For the right leg of a walking toy we need the outer half of the shell, the side that the buyer sees. It should show no screws.

Use the hip axis as datum, heights downward, depths outward from the leg's seam. The hip lever crosses the seam and ends at depth 7. It is 10.6 mm round with flats 8.6 mm apart, front and back, and its last 5 mm are hollow, 5.2 mm wide. A 2.3 mm screw comes out through it at depth 2, with 6.4 mm of thread. The shoe turns on the ankle axis, 50 mm down, with a 5.2 mm hole whose mouth is at depth 19.8. The inner half brings three more such screws to the seam: 5.5 down (7 behind), 32 down (14.5 behind) and 34.5 down (10.5 ahead).

A 3 mm link works on the seam, 11 mm ahead of both axes. At the hip it hangs on a stub of the torso, by a screw that is driven from outside and whose 6.8 mm head lies between depths 1.65 and 3.25. The leg swings 10 degrees each way past it. The shoe may be pulled sideways with 67 N, 61.5 mm below the hip. We build 100,000 robots a year, with one of these in each.

The leg's own screws all come from the other side, so this half has only blind bosses, 5 mm across with 1.85 mm pilots. It is ABS, 1.7 mm thick, injection moulded and drawn outward.

Its outside is open in one place: a scoop 11 mm high in the thigh's front edge, which clears the link's screw and lets the driver in. The head of that screw lies bare in view there, so the leg as drawn misses the wish for no screws by one. To cure that, the link's designer is asked for a screw with a white head, and for a white ABS disc, 4.5 mm across and 1 mm thick, to be glued over its 2.6 mm recess once the link is fitted. What shows is then a plain white button, which ends at depth 4.25, inside the scoop. The disc has to be prised off before the screw can come out again. If it came loose it would be a small part, so its glue belongs in the toy's pull test. The disc is smaller than the head, since the head clears the scoop by only 0.2 mm at the end of the swing, and a disc as wide would rub if glued off centre.

The hip is the loaded joint. A 13.6 mm boss holds a socket for the lever's end, so that the lever is gripped on both sides of the seam and the 4.1 N m from the shoe does not pry the halves apart. Inside the socket stands a second boss, 5 mm across. It enters the lever's hollow end and takes the hip screw, which ties lever and leg together.

The ankle has a cored 5 mm peg that enters the shoe's hole from outside, backed by a stepped round boss. The hem is cut in a curve over the shoe to let it swing. Panel, pads and two shin ribs are moulded in, so the leg needs no decoration.

The model, in FreeCAD:

```python
"""Right leg outer. The seam is Z = 0. The half is drawn outward toward +Z and mirrored at the end, so in the result outward is -Z. X runs toward the heel from the hip axis, Y upward from the ground: the hip axis is at Y = 76.5."""

import math
import FreeCAD as App
import Part
from FreeCAD import Vector

LEG_X, HIP_Z, ANKLE_Z = 36.4, 76.5, 26.5
DRAFT, PIN_DRAFT, SKIN_DRAFT = 0.7, 0.55, 1.5
CORNER_R = 0.8
LIMB_WALL = 1.7
GROOVE_W = 0.6
GROOVE_DEEP = 0.35
PLAY = 0.1
LEAD_IN = 0.4
PEG_D = 2.5
FAR = 50
PILOT_D = 1.85
BOSS_D = 5
PILOT_DEEP = 7.4
LEG = ((8, -23, 29, 23.6, 2.4), (20, -22, 28.5, 24, 2.4), (30, -20.4, 27.5, 23.3, 2.4), (37.5, -18, 25.5, 21.1, 2.4), (44.5, -15.4, 21.5, 18, 2.3), (51, -12.8, 16.2, 14.3, 2.2),
       (54, -12.4, 14.6, 13.4, 2.2), (59, -12.2, 13.8, 12.8, 2.2), (62, -11.6, 12.8, 11.7, 2.2), (63.6, -11.3, 12, 11.1, 2.2), (66, -12.6, 12.3, 11.7, 2.1),
       (70, -14.2, 12.8, 12.3, 2.1), (89, -14.8, 13, 12.4, 2))
LEG_END = (13.5, 2)
NOTCH_X = 28.7
KEY_D, KEY_FLATS, KEY_L, KEY_PLAY = 10.6, 8.6, 14.2, 0.06  # through both halves of the thigh: 67 N sideways at the shoe bends it with 39 MPa
LINK_T = 3
RELIEF = 0.35
THIGH_FLAT = LEG_X - NOTCH_X - 0.5
SCOOP_BACK, SCOOP_HALF, SCOOP_R = -6.9, 5.5, 4
HEM = ((-30, 30.4), (-19, 29.8), (-13.2, 26.2), (-9.8, 20), (-5.2, 13.9), (1, 11.6), (7, 13.4), (12.5, 20.4), (16.5, 29), (20.5, 34.3), (25, 37.2), (34, 38.8))
HEM_NOTCH = ((31.75, 0), (31.2, 10.2), (27, 12.6), (20, 12.6), (19.3, 0))
KNEE_CREASES, SHIN_RIBS, SHIN_RIB_W = (50.1, 63.5), (((-2, 47), (-4.6, 39.8)), ((3.6, 47), (5.2, 39.8))), 1.6
SHIN_PANEL, SHIN_PANEL_H = ((0, 45.8), (4.5, 44.9), (8.2, 41.5), (10.6, 35), (11.9, 26)), 0.4
KNEE_PAD, SIDE_PAD, PAD_H = ((0, 50.8), (5, 51.1), (3.2, 55.6), (0, 55.9)), ((-4, 51.6), (6, 51.6), (4.2, 58), (-2.2, 58)), 0.7
ANKLE_BOSS = ((11.7, 17), (11.4, 22.6), (8.6, 25.2), (7.2, 25.4), (6.6, 26.2), (0, 26.8))  # radius and height of its steps
ANKLE_PEG_D, ANKLE_FACE, ANKLE_PEG_END = 5, 20, 15.5
LEG_SCREWS = ((-10.5, 42), (14.5, 44.5), (7, 71))
HIP_BOSS_D, HIP_BOSS_FROM = 13.6, 2  # round the lever's key in each half, clear of the link


def closed(row, depth, power):
    """Rows that close the end of a form over depth: power 2 is a dome, more is squarer."""
    x, y0, y1, high, n0, n1, ridge = row
    sizes = (0.12, 0.2, 0.3, 0.4, 0.5, 0.6, 0.7, 0.8, 0.87, 0.93, 0.97, 0.99, 1)
    reach = lambda f: depth * (0.96 * (1 - (1 - f ** power) ** (1 / power)) + 0.04 * f)
    return [(x + reach(f), ridge + (y0 - ridge) * f ** (n1 / n0), ridge + (y1 - ridge) * f, high * f, n0, n1, ridge) for f in sizes]


def even():
    """The leg's rows at even steps, on curves that pass through the given ones and never overshoot them."""
    rows = [(*r[:4], r[4], r[4], (r[1] + r[2]) / 2) for r in LEG]
    rows = rows[:-1] + closed(rows[-1], -LEG_END[0], LEG_END[1])[::-1]
    steps = [math.hypot(b[0] - a[0], max(abs(v - u) for u, v in zip(a[1:4], b[1:4]))) for a, b in zip(rows, rows[1:])]
    rates = [[(v - u) / h for u, v in zip(a, b)] for a, b, h in zip(rows, rows[1:], steps)]
    slopes = [rates[0], *([2 * p * q / (p + q) if p * q > 0 else 0 for p, q in zip(a, b)] for a, b in zip(rates, rates[1:])), rates[-1]]
    out, count = [], min(max(round(sum(steps) / 2.4), 14), 40)
    for i in range(count):
        s, k = i * sum(steps) / (count - 1), 0
        while k < len(steps) - 1 and s > steps[k]:
            s, k = s - steps[k], k + 1
        t, h = s / steps[k], steps[k]
        out.append([(1 + 2 * t) * (1 - t) ** 2 * a + t * (1 - t) ** 2 * h * p + t * t * (3 - 2 * t) * b + t * t * (t - 1) * h * q for a, b, p, q in zip(rows[k], rows[k + 1], slopes[k], slopes[k + 1])])
    return out


def arch(x, y0, y1, high, n0, n1, ridge, slope, count=8):
    """Points over one row from parting to parting, closer where it bends; both flanks lean in by slope, the draft."""
    flanks = []
    for edge, n in ((y0, n0), (y1, n1)):
        lean = math.copysign(min(slope * high, 0.4 * abs(edge - ridge)), edge - ridge)
        turns = [(1 - math.cos(k * math.pi / 200)) * math.pi / 4 for k in range(201)]
        fine = [(ridge + (edge - ridge - lean * math.sin(t) ** (2 / n)) * abs(math.cos(t)) ** (2 / n), high * math.sin(t) ** (2 / n)) for t in turns]
        run = [0]
        for a, b in zip(fine, fine[1:]):
            run.append(run[-1] + math.dist(a, b))
        run = [s / run[-1] * 0.65 + t / turns[-1] * 0.35 for s, t in zip(run, turns)]
        flank = []
        for k in range(count):
            s = k / count
            i = sum(r <= s for r in run) - 1
            part = (s - run[i]) / (run[i + 1] - run[i])
            a, b = fine[i], fine[i + 1]
            flank.append(Vector(x, a[0] + (b[0] - a[0]) * part, a[1] + (b[1] - a[1]) * part))
        flanks.append(flank)
    return [*flanks[0], Vector(x, ridge, high), *flanks[1][::-1]]


def net():
    """Points on the outside of the leg, with the way inward at each, and the lean of each row at the parting."""
    rows = even()
    near = lambda items, k: (items[max(k - 1, 0)], items[min(k + 1, len(items) - 1)])
    leans = [math.tan(math.radians(SKIN_DRAFT)) * min(math.hypot(1, max(abs(b[1] - a[1]), abs(b[2] - a[2])) / (b[0] - a[0])), 4) for a, b in (near(rows, k) for k in range(len(rows)))]
    points = [arch(*row, lean) for row, lean in zip(rows, leans)]
    inward = []
    for k, row in enumerate(points):
        across = [Vector(0, leans[k], 1)]
        for a, b, c in zip(row, row[1:], row[2:]):
            u, v = b - a, c - b
            across.append(u * (v.Length / u.Length) + v * (u.Length / v.Length))
        across.append(Vector(0, leans[k], -1))
        inward.append([way.cross(b - a).normalize() for way, a, b in zip(across, *near(points, k))])
    return points, inward, leans


def clamped_spline(points, start, end):
    """The smooth cubic through points at even parameters, with the given derivatives at its ends."""
    n = len(points)
    ways, factors = [points[0] + start * (1 / 3)], [0.0]
    for k in range(1, n - 1):
        before = 1 / 4 if k == 1 else 1 / 6
        after = 1 / 4 if k == n - 2 else 1 / 6
        pivot = 1 - before - after - before * factors[-1]
        ways.append((points[k] - ways[-1] * before) * (1 / pivot))
        factors.append(after / pivot)
    poles = [points[-1], points[-1] - end * (1 / 3)]
    for way, factor in zip(ways[::-1], factors[::-1]):
        poles.append(way - poles[-1] * factor)
    poles.append(points[0])
    curve = Part.BSplineCurve()
    curve.buildFromPolesMultsKnots(poles[::-1], [4] + [1] * (n - 2) + [4], [float(k) for k in range(n)], False, 3)
    return curve.toShape()


def body(inset=0.0):
    """The half of the leg on one side of its parting, as a smooth solid whose surface lies inset below the outside."""
    points, inward, leans = net()
    place = lambda p: Vector(p.y, p.x, p.z)
    arches = []
    for k, (row, ways, lean) in enumerate(zip(points, inward, leans)):
        moved = [p + way * inset for p, way in zip(row, ways)]
        end_x = sum(p.x for p in moved) / len(moved)
        moved = [Vector(end_x if k in (0, len(points) - 1) else p.x, p.y, p.z if q.z else 0) for p, q in zip(moved, row)]
        start, end = Vector(0, lean, 1) * moved[1].z, Vector(0, lean, -1) * moved[-2].z
        arches.append(Part.Wire([clamped_spline([place(p) for p in moved], place(start), place(end))]))
    skin = Part.makeLoft(arches, False, False, False, 8).Faces[0]
    rails = [e for e in skin.Edges if abs(e.CenterOfMass.z) < 1e-4]
    caps = [e for e in skin.Edges if abs(e.CenterOfMass.z) >= 1e-4]
    chords = [Part.makeLine(e.Vertexes[0].Point, e.Vertexes[-1].Point) for e in caps]
    base = Part.Face(Part.Wire([rails[0], chords[0], rails[1], chords[1]]))
    faces = Part.makeCompound([skin, base, *(Part.Face(Part.Wire([e, c])) for e, c in zip(caps, chords))])
    faces.sewShape()
    return Part.Solid(faces.Shells[0])


def both_sides(half):
    """A right half, from the middle out, with its left half."""
    return [*half, *((-p[0], p[1]) for p in half[::-1] if p[0])]


def spline(points):
    curve = Part.BSplineCurve()
    curve.interpolate(points)
    return curve.toShape()


def polygon(points):
    return Part.Face(Part.makePolygon([*points, points[0]]))


def rounded(line, width, z):
    """The face of a band with round ends."""
    a, b = (Vector(x, y, z) for x, y in line)
    along = (b - a).normalize() * (width / 2)
    aside = Vector(along.y, -along.x, 0)
    return Part.Face(Part.Wire([
        Part.makeLine(a + aside, b + aside),
        spline([b + aside, b + along, b - aside]),
        Part.makeLine(b - aside, a - aside),
        spline([a - aside, a - along, a + aside]),
    ]))


def rounded_rectangle(x0, x1, y0, y1, z, radius):
    centres = ((x1 - radius, y1 - radius), (x0 + radius, y1 - radius), (x0 + radius, y0 + radius), (x1 - radius, y0 + radius))
    arcs = [Part.makeCircle(radius, Vector(x, y, z), Vector(0, 0, 1), 90 * k, 90 * k + 90) for k, (x, y) in enumerate(centres)]
    edges = []
    for arc, following in zip(arcs, arcs[1:] + arcs[:1]):
        edges += [arc, Part.makeLine(arc.Vertexes[-1].Point, following.Vertexes[0].Point)]
    return Part.Wire(edges)


def post(x, y, d, z0, z1, draft=DRAFT):
    """A round post of diameter d at z0 that narrows toward z1 by its draft."""
    high = abs(z1 - z0)
    cone = Part.makeCone(d / 2, d / 2 - high * math.tan(math.radians(draft)), high, Vector(x, y, z0), Vector(0, 0, z1 - z0))
    return cone.rotated(Vector(x, y, z0), Vector(0, 0, 1), 200)  # keeps the hip boss's seam inside the scoop's wall


def peg(x, y, d, z0, z1, draft=DRAFT):
    """A post with a lead-in at its tip."""
    shoulder = z1 - math.copysign(LEAD_IN, z1 - z0)
    tip_d = d - 2 * abs(shoulder - z0) * math.tan(math.radians(draft))
    return post(x, y, d, z0, shoulder, draft).fuse(post(x, y, tip_d, shoulder, z1, 45))


def boss(x, y, z0, d=BOSS_D):
    return post(x, y, d, z0, FAR, -DRAFT)


def pilot(x, y, z0, deep=PILOT_DEEP):
    return post(x, y, PILOT_D, z0 - 0.5, z0 + deep, PIN_DRAFT)


def hip_scoop(by=0.0):
    """The recess for the hip stub and its screw."""
    wires = []
    for z in (0, 20):
        out = by + z * math.tan(math.radians(DRAFT))
        wires.append(rounded_rectangle(-26 - out, SCOOP_BACK + out, HIP_Z - SCOOP_HALF - out, HIP_Z + SCOOP_HALF + out, z, SCOOP_R + out))
    return Part.makeLoft(wires, True, True)


def leg_openings():
    """The hem over the shoe, its notch in front, and the slot in which the link's eye works."""
    points = [Vector(x, y, 0) for x, y in HEM]
    below = Part.makePolygon([points[-1], Vector(HEM[-1][0], 0, 0), Vector(HEM[0][0], 0, 0), points[0]])
    hem = Part.Face(Part.Wire([spline(points), *below.Edges])).extrude(Vector(0, -1, 30))
    notch = polygon([Vector(-30, y, z) for y, z in HEM_NOTCH]).extrude(Vector(18, 0, 0))
    slot = Part.makeBox(SCOOP_BACK + 2.4 + 26, 2 * SCOOP_HALF + 3.3, LINK_T / 2 + 2 * PLAY, Vector(-26, HIP_Z - SCOOP_HALF - 2.6, 0))
    return [hem, notch, slot]


def ankle_pocket():
    top = ANKLE_BOSS[2][1] - 1.6
    pocket = post(0, ANKLE_Z, 16.6, 12, top)
    return pocket.makeFillet(CORNER_R, [e for e in pocket.Edges if e.BoundBox.ZMin > top - 0.1])


def hip_socket():
    """The lever's key, with two flats, comes in at the thigh's flat from below."""
    z0, z1 = -THIGH_FLAT, 2 * KEY_L - THIGH_FLAT
    low = KEY_FLATS / 2 + KEY_PLAY
    high = low - (z1 - z0) * math.tan(math.radians(DRAFT))
    y = HIP_Z - KEY_D
    flats = polygon([Vector(-low, y, z0), Vector(low, y, z0), Vector(high, y, z1), Vector(-high, y, z1)]).extrude(Vector(0, 2 * KEY_D, 0))
    return post(0, HIP_Z, KEY_D + 2 * KEY_PLAY, z0, z1).common(flats)


def leg_half():
    ankle = polygon([Vector(r, ANKLE_Z, z) for r, z in ((0, ANKLE_BOSS[0][1]), *ANKLE_BOSS)])
    ankle = ankle.revolve(Vector(0, ANKLE_Z, 0), Vector(0, 0, 1), 360)

    inside = [hip_scoop(1.4), boss(0, ANKLE_Z, ANKLE_FACE, ANKLE_PEG_D + 3), *(boss(x, y, 0) for x, y in LEG_SCREWS)]
    hip_boss = boss(0, HIP_Z, HIP_BOSS_FROM, HIP_BOSS_D)
    inside += [hip_boss.cut(hip_socket()), boss(0, HIP_Z, HIP_BOSS_FROM)]

    groove_floor = body(GROOVE_DEEP)
    grooves = [Part.makeBox(40, GROOVE_W, FAR + 1, Vector(-20, y - GROOVE_W / 2, -1)).cut(groove_floor) for y in KNEE_CREASES]
    leg = body().cut(grooves)

    rib_skin = body(-RELIEF)
    ribs = [rounded(line, SHIN_RIB_W, 8).extrude(Vector(0, 0, 22)).common(rib_skin) for line in SHIN_RIBS]

    outline = [Vector(-8, y, z) for z, y in both_sides(SHIN_PANEL)]
    half = len(SHIN_PANEL)
    panel = Part.Face(Part.Wire([spline(outline[half:] + outline[:half]), Part.makeLine(outline[half - 1], outline[half])]))
    panel = panel.extrude(Vector(-22, 0, 0)).common(body(-SHIN_PANEL_H))

    pad_skin = body(-PAD_H)
    knee_pad = polygon([Vector(-8, y, z) for z, y in both_sides(KNEE_PAD)]).extrude(Vector(-12, 0, 0)).common(pad_skin)
    side_pad = polygon([Vector(x, y, 8) for x, y in SIDE_PAD]).extrude(Vector(0, 0, 12)).common(pad_skin)

    leg = leg.fuse([*ribs, panel, knee_pad, side_pad, ankle]).removeSplitter()
    leg = leg.cut(hip_scoop())
    leg = leg.cut(body(LIMB_WALL).fuse(ankle_pocket()).cut(inside))
    leg = leg.cut(leg_openings())
    leg = leg.fuse(peg(0, ANKLE_Z, ANKLE_PEG_D, ANKLE_FACE, ANKLE_PEG_END)).removeSplitter()
    leg = leg.cut(post(0, ANKLE_Z, PEG_D, ANKLE_PEG_END - 1, ANKLE_FACE + 4))
    pilots = [pilot(0, HIP_Z, HIP_BOSS_FROM), *(pilot(x, y, 0, deep) for (x, y), deep in zip(LEG_SCREWS, (11, 9, PILOT_DEEP)))]
    return leg.cut(pilots).removeSplitter()


part = leg_half()

result = part.mirror(Vector(0, 0, 0), Vector(0, 0, 1))
Part.show(result)
```
